The free end of a 6 mm ball screw in a microscope stage needs support sideways only, since thrust is taken at the motor end. Two axes use the same piece, so 600 a year are wanted. The screw ends in a ball bearing 9 mm across and 4 mm wide. Its axis lies 22.5 mm from a flat mounting face that has two M3 threads, 6 mm apart along the screw and 4 mm to one side of the axis, the nearer one 7 mm beyond the bearing's middle. The piece must be able to settle on the screw's line before it is fixed, and let the screw grow lengthwise. A thin switch plate is screwed to it from below, 9 mm from the axis, with M2 screws in line with the bearing's middle. On one drive the mounting face is beside the screw, and the plate has two holes here, one 11.5 mm from the axis toward that face and one 6.5 mm from the axis on the far side. On the other drive the piece is turned a quarter turn about the screw and hangs from the mounting face, and the plate has one hole here, 9.5 mm from the axis on the side away from the M3 threads.

There are no dowels here. The M3 screws pass through 3.4 mm holes, so the block can shift 0.2 mm along its seat until it sits on the screw's line, and is then tightened. The distance from the seat is left to machining.

The bearing sits in a plain reamed 9 mm hole through the full 7 mm thickness, with no shoulder. Its outer ring can slide as the screw grows. On the near sides 4.5 mm of metal surrounds the hole, and 2.5 mm is left between it and the nearest M2 hole.

The screws need a way in beside the bearing, so a foot 8 mm thick runs on 13 mm past the upright part. One side of the upright slopes down to the foot.

I mill it from 6061-T6, outline and foot from one end and the bearing seat from the other, then tumble it and anodise it with the bearing seat plugged, as the coat would narrow the hole by about 0.01 mm and could grip the ring. Small M2 threads in two faces let one block take the switch plate on either drive.

The part in OpenSCAD (millimetres):

```openscad
// Tail block, as it sits on the X drive, with the mounting face beside the screw.
//
// The origin is on the screw's axis, in the face toward the motor; the bearing's middle is at x = 3.5.
// x runs away from the motor, y toward the mounting face and z up.

$fn = 96;

AXIS_OFF = 22.5;
BLOCK_LOW = -9;
BLOCK_HIGH = 12.3;
FOOT_INNER = 14.5;
FOOT_HIGH = 1;
TAIL_LENGTH = 7;
TAIL_FOOT_END = 20;
TAIL_SCREWS = [10.5, 16.5];
TAIL_SCREW_Z = -4;
TAIL_BEARING = 9;
LEAD_IN = 0.3;
PLATE_SCREW_OFF = 11.5;
PLATE_SCREW_SIDE = 9.5;
TAIL_PLATE_SCREW_OFF = -6.5;
PLATE_SCREW = 2;
PLATE_SCREW_DEPTH = 4.2;
PITCH = 0.4;  // M2
DRILL_POINT = 0.3;  // of the diameter, at 118 degrees
CLEAR = 3.4;  // M3
eps = 0.01;

TAIL_PROFILE = [
    [BLOCK_LOW, BLOCK_LOW],
    [AXIS_OFF, BLOCK_LOW],
    [AXIS_OFF, FOOT_HIGH],
    [FOOT_INNER, BLOCK_HIGH],
    [BLOCK_LOW, BLOCK_HIGH]
];

// A blind tapped hole that goes up from the origin.
module tapped_hole(d, depth, pitch) {
    core = d - pitch;  // the drill that goes before the tap
    drilled = depth + 2 * pitch;  // how deep the drill's full diameter goes
    rotate_extrude()
        polygon([
            [0, -eps],
            [d / 2, -eps],
            [d / 2, depth],
            [core / 2, depth],
            [core / 2, drilled],
            [0, drilled + DRILL_POINT * core]
        ]);
}

// The bearing's through hole along x, with a lead-in at the face toward the motor.
module bearing_seat() {
    rotate([0, 90, 0]) {
        translate([0, 0, -eps])
            cylinder(d = TAIL_BEARING, h = TAIL_LENGTH + 2 * eps);
        translate([0, 0, -eps])
            cylinder(r1 = TAIL_BEARING / 2 + LEAD_IN + eps, r2 = TAIL_BEARING / 2 - eps, h = LEAD_IN + 2 * eps);
    }
}

// no dowel: the block settles on the screw's line before it is tightened
module tail_holes() {
    bearing_seat();

    // X switch plate holes
    for (y = [PLATE_SCREW_OFF, TAIL_PLATE_SCREW_OFF])
        translate([TAIL_LENGTH / 2, y, BLOCK_LOW])
            tapped_hole(PLATE_SCREW, PLATE_SCREW_DEPTH, PITCH);

    // Y switch plate hole
    translate([TAIL_LENGTH / 2, BLOCK_LOW, PLATE_SCREW_SIDE])
        rotate([-90, 0, 0])
            tapped_hole(PLATE_SCREW, PLATE_SCREW_DEPTH, PITCH);

    // mounting holes
    for (x = TAIL_SCREWS)
        translate([x, AXIS_OFF + eps, TAIL_SCREW_Z])
            rotate([90, 0, 0])
                cylinder(d = CLEAR, h = AXIS_OFF - FOOT_INNER + 2 * eps);
}

difference() {
    union() {
        rotate([90, 0, 90])
            linear_extrude(TAIL_LENGTH)
                polygon(TAIL_PROFILE);
        translate([0, FOOT_INNER, BLOCK_LOW])
            cube([TAIL_FOOT_END, AXIS_OFF - FOOT_INNER, FOOT_HIGH - BLOCK_LOW]);
    }
    tail_holes();
}
```
